Two discs, 100 mm in diameter, roll beside a robot's paint spray and trim the line's edges, and each hangs on one of these arms, 400 a year, in wet paint and grit. The arm trails from a 12 mm cross shaft, 74.5 mm above level ground and 62 mm ahead of the nozzle, which swings with it from level to 42 degrees down; the disc should sit abreast of the nozzle and follow the ground 20 mm up and down, and it turns on a pin with an M6 end and a 10 mm shoulder. The arm must also shift along the shaft and lock by hand in a slot 5.2 mm wide and 2.5 mm deep, and survive 150 N from a stone and 125 N sideways at the disc's lower edge.

The swing sets the length. With the arm level, the disc is 24.5 mm off the ground. At 42 degrees it must sink at least 20 mm below ground level, so the arm needs 44.5 / sin 42° = 66.5 mm. I take 68 mm between centres: the disc sinks 21 mm, and on level ground its axle is within 2 mm of the nozzle.

The arm is a flat link with round ends, so I laser-cut it from 10 mm 6061-T6, 26 mm wide, then finish the holes. The shaft's bore is 12.03 mm, to slide without rattling. An M5 hole runs from the edge into it through 7 mm of metal; a thumb screw there enters the slot, which keys and clamps the arm. The pin's hole is 6.6 mm.

Sideways, 125 N acts up to 101 mm along the hanging arm: 12.6 N m. The section through bore and screw hole has 219 mm³, so it bends at 58 MPa.

The model, in CadQuery:

```python
"""Disc arm."""

import cadquery as cq

CLEAR = {3: 3.4, 4: 4.5, 5: 5.5, 6: 6.6}  # clearance holes
PIVOT_D = 12
ARM_L = 68
ARM_W = 26
ARM_T = 10

ARM_BORE = PIVOT_D + 0.03

arm = (
    cq.Workplane("YZ")
    .center(-ARM_L / 2, 0)
    .slot2D(ARM_L + ARM_W, ARM_W)
    .extrude(ARM_T / 2, both=True)
    .faces(">X")
    .workplane(origin=(0, 0, 0))
    .hole(ARM_BORE, ARM_T)
    .faces(">X")
    .workplane(origin=(0, -ARM_L, 0))
    .hole(CLEAR[6], ARM_T)
    .faces(">Z")
    .workplane(origin=(0, 0, 0))
    .hole(5, ARM_W / 2)
)

result = arm
```
